- The coloured nose on a white toy face, 100,000 a year.
- Datum: the middle of its seat.
- Seat in the face: an oval recess, 11.5 mm wide and 8 high, 0.5 mm deep. Its floor leans 13 degrees from the upright.
- A 2.5 mm hole runs straight back from the middle of the floor, level with the head and not square to the floor. It goes through the wall, 1.7 mm thick there, into the hollow head.
- The face is ABS.
- It is a small part on a toy for young children, so it must not come off when picked or bitten at.
- It should look soft and round, and stand at most 3 mm out of the face.

Safety comes first: a loose nose is a choking hazard. I mould it in pink ABS, the same plastic as the face, so that the glue can bond both pieces strongly.

The oval is 11.4 by 8 mm and sinks 0.5 mm into the recess, which hides its edge from fingernails. From there it domes up smoothly and ends 1.9 mm proud, with no corner to grip.

A peg, 2.4 mm at its root and 3 mm long, adds glued area and centres the nose. The glue holds it over the wall's 1.7 mm; the last 1.3 mm stands free inside the head. It follows the hole and so stands 13 degrees off square to the nose's back. The nose therefore goes in with its slant the right way round, or does not seat.

The peg tapers by 2 degrees a side, so it leaves the mould easily and leaves room for glue. The plastic enters at the peg's end, where the gate's mark disappears inside the head.

CAD program (CadQuery, mm):

```python
"""Nose."""

import math
import cadquery as cq

PEG_D = 2.4
PEG_L = 3
NOSE_SIZE = (11.4, 8)
NOSE_H = 1.9
NOSE_SEAT = 0.5
MUZZLE_DROOP = 13


def tan(angle):
    return math.tan(math.radians(angle))


def rod(d, z0, z1, draft):
    """A round along z, d across at z0, narrowing by draft toward z1."""
    length = abs(z1 - z0)
    return cq.Solid.makeCone(
        d / 2, d / 2 - length * tan(draft), length, cq.Vector(0, 0, z0), cq.Vector(0, 0, z1 - z0)
    )


NOSE_PLANE = cq.Plane.XY().rotated((MUZZLE_DROOP, 0, 0))

sections = [
    cq.Workplane(NOSE_PLANE)
    .workplane(offset=z)
    .ellipse(size * NOSE_SIZE[0] / 2, size * NOSE_SIZE[1] / 2)
    .val()
    for size, z in ((1, 0), (0.92, 0.85), (0.76, 1.6), (0.48, 2.15), (0.15, NOSE_SEAT + NOSE_H))
]

nose = cq.Workplane(obj=cq.Solid.makeLoft(sections))
nose = nose.union(cq.Workplane(obj=rod(PEG_D, 0.5, -PEG_L, draft=2)))

result = nose
```
